When a cart's turning deck overruns, a striker hits a rubber buffer, and this part holds that buffer with up to 20 kN behind it. The buffer has a steel back 63 mm across and an M10 stud 28 mm long; its axis lies level, 55 mm above a flat steel seat. The seat offers an area 80 mm along the push and 120 mm across it: the buffer's back is 10 mm in from the 80 mm length's near end, and its axis 45 mm from one side. A plate turns 99 mm above the seat. The part works indoors under covers, 24 a year.

A push of 20 kN at 55 above the seat puts 1,100 N m on the foot. A solid block, 60 along the push and 70 across, sees 1,100,000 / 42,000 = 26 MPa, so plain S235 bar is enough. It also leaves at least 10 of seat all round for the weld.

The block is 90 high: it backs the whole of the buffer, which reaches to 86.5, and stays 9 under the turning plate. The stud goes into one blind M10 thread, 31 deep, so its 28 never bottoms and the buffer's back is drawn flat against the face. Sawing, drilling and tapping are all it takes.

CAD program (CadQuery, mm):

```python
"""Slew stop. The origin is the block's middle: the seat lies at z = -45, the buffer's back at x = -30, and the push goes toward +x."""

import cadquery as cq

SLEW_STOP = (60, 70, 90)
STOP_BUFFER_Z = 55
BUFFER_STUD_L = 28
PITCH = {10: 1.5}  # ISO coarse

d = 10
depth = BUFFER_STUD_L + 3
buffer_back = cq.Workplane("YZ", origin=(-SLEW_STOP[0] / 2, 0, STOP_BUFFER_Z - SLEW_STOP[2] / 2))

thread = buffer_back.circle(d / 2).extrude(depth)
# the tap drill goes three pitches deeper
tap_drill = buffer_back.circle((d - PITCH[d]) / 2).extrude(depth + 3 * PITCH[d])

result = cq.Workplane("XY").box(*SLEW_STOP).cut(thread).cut(tap_drill)
```
